When a crane with a vacuum frame drives off, the frame's upright mast stands in a socket on the front bumper, so that it can't swing. This part bridges the gap between them.

- Mast: square steel tube, 60 mm outside and 51 mm inside, open at its lower end.
- Two M10 bolts cross the mast 140 and 200 mm above that end. Each runs in a steel sleeve, 15.8 mm outside and 50.8 mm long, which belongs to this part and keeps the mast from being crushed.
- Socket: a pocket 72 mm square and 10 mm deep, its floor 527 mm below the mast's end. A plastic foot, 3 mm thick, goes under the part's lower end.
- Load: 6.4 kN downward, with the mast leaning 2°.
- It must be replaceable if it gets bent.
- 20 a year.

A square tube that slides into the mast needs no bracket. The 50 mm size leaves 0.5 mm on each side in the 51 mm bore, and the corners stop it from turning. A welded tube's inner seam can stand out further than that and would stop the leg, so the mast's has to be ground off over its lowest 240 mm before the leg goes in. The welds round the sleeves are ground flush with the sleeves' ends, which stand 0.4 mm out of the leg.

With a 3 mm wall, 6.4 kN presses with 12 MPa. The 2° lean adds 223 N sideways over 522 mm, another 15 MPa or so. S355 is far stronger than that; the wall is chosen for knocks and for welding.

The length is 752 mm: 230 mm inside the mast, past both bolts, and 522 mm below it. With the plastic foot that makes 525 mm, which ends 2 mm above the pocket's floor before the frame is let down.

Two cross holes of 16 mm, 30 and 90 mm from the top, take the sleeves, which are welded in. The bolts can then be pulled tight without squeezing the tube, and undone when a bent leg has to come out.

It is sawn and drilled stock tube. Both ends get a 0.3 mm break.

The part in CadQuery (millimetres):

```python
"""Leg, upright, with z = 0 at its lower end.

LEG_SPAN and LEG_BOLTS are heights on the frame, where the mast's lower end is at -760.
"""

import cadquery as cq

EDGE_BREAK = 0.3  # brushed onto the edges of both sawn ends
LEG, LEG_SPAN, LEG_BOLTS = (50, 50, 3), (-1282, -530), (-560, -620)
LEG_SPACER = 16


def tube_corner(wall):
    return 1.5 * wall


def rounded_bar(width, height, corner, length):
    return cq.Workplane("XY").rect(width, height).extrude(length).edges("|Z").fillet(corner)


def sawn_tube(width, height, wall, length):
    corner = tube_corner(wall)
    outside = rounded_bar(width, height, corner, length)
    inside = rounded_bar(width - 2 * wall, height - 2 * wall, corner - wall, length)
    return outside.cut(inside)


def break_ends(tube):
    """Chamfers both ends of a sawn tube, inside and out."""
    return tube.faces("|Z").edges().chamfer(EDGE_BREAK)


section = LEG
span = LEG_SPAN
hole = LEG_SPACER

tube = break_ends(sawn_tube(*section, span[1] - span[0]))
drills = (
    cq.Workplane("XZ")
    .pushPoints([(0, up - span[0]) for up in LEG_BOLTS])
    .circle(hole / 2)
    .extrude(section[1], both=True)
)

result = tube.cut(drills)
```
